A glazing robot's boom pivots at the top of a mast made from two parallel 8 mm steel side plates, and this part closes the mast's front. The plates' inner faces are 80 mm apart. They are 180 mm deep, centred on the boom pivot, and the mast leans back 17.5°. Their straight front edge starts square across the mast from the pivot, 27 mm above the pivot's level, and runs down to a corner 715 mm below the pivot, measured vertically. The boom pulls up on the pivot with up to 36 kN, and a pane held to one side adds a sideways moment of 1.4 kN m, part of which twists the mast. It works outdoors; 200 are needed a year.

The twist decides this part. With its front open, the mast would be a channel, which twists easily; a plate between the sides makes it a closed box.

I cut it from 8 mm S355, like the sides, so that the welds join equal thicknesses. Stress hardly matters. The twist is 1.4 kN m × sin 17.5° = 0.42 kN m, and round a box of about 88 x 166 mm that is under 2 MPa of shear. The 36 kN pull does more: straight up, it would bend the leaning mast at the plate's foot with 36 kN × 0.22 m = 7.9 kN m, which puts about 40 MPa into this plate, a ninth of the steel's yield strength.

The plate is 80 mm wide, to fill the gap, and 756 mm long. Set 3 mm behind the front edges, it leaves a ledge for the fillet welds, and its foot ends 20 mm above the corner. Both ends are square and there are no holes, so laser cutting finishes it before welding and powder coating.

The model, in CadQuery:

```python
"""Mast front web, drawn flat: x across the mast, y up along it, z forward.

y = 0 is the top end, square across the mast from the boom pivot; z = 0 is the rear face.
"""

import math
import cadquery as cq

LIGHT = 8
PIVOT, MAST_LEAN, MAST_DEPTH, MAST_Y = (-1105, 1235), 17.5, 180, 48


def cos(a):
    return math.cos(math.radians(a))


def tan(a):
    return math.tan(math.radians(a))


MAST_INSIDE = MAST_Y - LIGHT
WEB_FOOT = 540  # height at which the front web ends


def web_length(foot, edge):
    return (PIVOT[1] - foot) / cos(MAST_LEAN) + edge * (MAST_DEPTH / 2 - 3) * tan(MAST_LEAN)


def mast_web(length):
    return (
        cq.Workplane("XY", origin=(0, -length, 0))
        .box(2 * MAST_INSIDE, length, LIGHT, centered=(True, False, False))
    )


result = mast_web(round(web_length(WEB_FOOT, 1)))
```
